We need the piece that ties a walking exoskeleton together behind the wearer's belt. Two side arms lie on its front face and an electronics case on its rear face.

Datum: the middle of the front face, x sideways, y up.

- Each arm has M5 holes at x = 40 and 60, y = ±12. It must also shift 20 mm inward and 30 mm outward, in steps of 10.
- The case is 242 wide and 85 high, and has M4 holes at x = ±100, y = ±13. Stay within its outline.
- A braking resistor, 28 × 32, lies on the middle of the rear face under one M3 screw. It gives off up to 86 W in bursts and needs a flat metal heat sink.

Either leg can put 26 N m into the piece through its arm. No screw may need a nut on the wearer's side. We build 200 a year.

The piece has to be a stiff beam, a nut plate and a heat sink at once, so it is one flat 7075-T6 plate, 216 × 44 × 6, laser-cut and tapped. There are no bends, and the corners have a 6 mm radius.

Arm shift decides the thread pattern: M5 at x = 20 to 90 on each side, every 10 mm, in two rows at y = ±12. That makes 32 holes and covers every setting. Four M4 threads take the case and one M3 in the middle takes the resistor. Threads in the plate itself remove the need for nuts.

A leg's 26 N m twists the plate. Counting only the 34 mm of height left beside two holes, the shear is about 26,000 / (0.3 × 34 × 6²) = 71 MPa, which 7075 carries easily.

The plate weighs about 150 g and stores some 140 J per degree. A 10 s burst at 86 W warms it by about 6 °C.

The part in OpenSCAD (millimetres):

```openscad
// Pelvic band.

$fn = 96;

eps = 0.01;
sides = [-1, 1];

step = 10; // of all the length settings
// the plate's thickness, height, half width and corner radius
band_t = 6;
band_h = 44;
band_half = 108;
band_r = 6;
band_holes = both_sides([for (x = [20 : step : 99], y = [-12, 12]) [x, y]]); // each arm goes 20 in and 30 out
case_screws = both_sides([[100, -13], [100, 13]]);

function both_sides(points) = [for (p = points, s = sides) [s * p.x, p.y]];

module drill(points, d, z0, z1) {
    for (p = points)
        translate([p.x, p.y, z0 - eps])
            cylinder(d = d, h = z1 - z0 + 2 * eps);
}

module band_outline() {
    offset(r = band_r)
        square([2 * (band_half - band_r), band_h - 2 * band_r], center = true);
}

difference() {
    linear_extrude(height = band_t)
        band_outline();
    drill(band_holes, 5, 0, band_t);
    drill(case_screws, 4, 0, band_t);
    drill([[0, 0]], 3, 0, band_t);
}
```
